Links a hydraulic piston to a pin on a robot's swinging arm, and helps to hold the arm up. Distances count from the pin's centre.

- Rod eye: its end face lies at 88 mm, with an M27 × 2 thread 44 mm deep behind it, towards the pin.
- Piston: seats at 564 mm and has an M27 × 2 thread from 568 to 596 mm. Between seat and thread, a 24 × 3 mm O-ring lies in the rod's undercut and keeps oil out of the thread.
- Guide rings and seals in the cylinder's head run on a 40 mm diameter. The eye's end is pushed through them at assembly.
- Pull: 64 to 92 kN in each working stroke of about 310 mm, and 113 kN when the safety valve opens.
- Oil inside, sawdust and washing water outside, behind a rubber bellows.
- One per robot, 600 a year.

The pull settles the material. The weakest sections are the 24 mm undercuts beside the threads, with 452 mm²: 113 kN gives 250 MPa there, and the working stroke swings between 142 and 203 MPa. Tempered 42CrMo4 takes that with a margin that mild steel lacks.

The rod is turned from bar, 540 mm long overall, with an M27 × 2 thread and a square shoulder at each end, 476 mm apart. The shoulders fix the length, so nobody has to set it by counting turns. The undercuts let the threads run out before the shoulders, and the one at the piston also holds the O-ring. A pull that swings at every stroke can start cracks in a sharp corner, so both corners at the foot of each undercut have a radius of 0.4 mm. At the eye's shoulder this reaches 24.8 mm across and clears the eye's thread, which is bored to 25 mm; a radius of 0.5 mm would touch it. At the piston it leaves the O-ring its room.

Between them the 40 mm surface is ground and hard-chromed, because the seals run on it and damp dust can get past a torn bellows. At the eye's end it starts with a taper, 1 mm deep over 3 mm, which opens the seals' lips without cutting them. The piston's end needs only a short chamfer.

The part in OpenSCAD (millimetres):

```openscad
// Piston rod. The pin's centre is at z = 0, and the rod runs from it toward -z, so the brief's distances are negative here.

$fn = 96;

ROD_SHOULDER = -564;
UNDERCUT_R = 0.4;  // at the foot of each undercut, against cracks; it clears the eye's thread
UNDERCUT_FLOOR = 12;

// The floor of an undercut from z = low to z = high, with both corners rounded.
function undercut(low, high) = concat(
    [for (a = [270 : -7.5 : 180])
        [UNDERCUT_FLOOR + UNDERCUT_R + UNDERCUT_R * cos(a), low + UNDERCUT_R + UNDERCUT_R * sin(a)]],
    [for (a = [180 : -7.5 : 90])
        [UNDERCUT_FLOOR + UNDERCUT_R + UNDERCUT_R * cos(a), high - UNDERCUT_R + UNDERCUT_R * sin(a)]]
);

// Half section (radius, z)
PISTON_ROD = concat(
    [[0, -594], [12, -594], [13.5, -592.5], [13.5, -568]],
    undercut(-568, ROD_SHOULDER),
    [[19, ROD_SHOULDER], [20, ROD_SHOULDER + 2], [20, -91], [19, -88]],
    undercut(-88, -84),
    [[13.5, -84], [13.5, -55.5], [12, -54], [0, -54]]
);

rotate_extrude()
    polygon(PISTON_ROD);
```
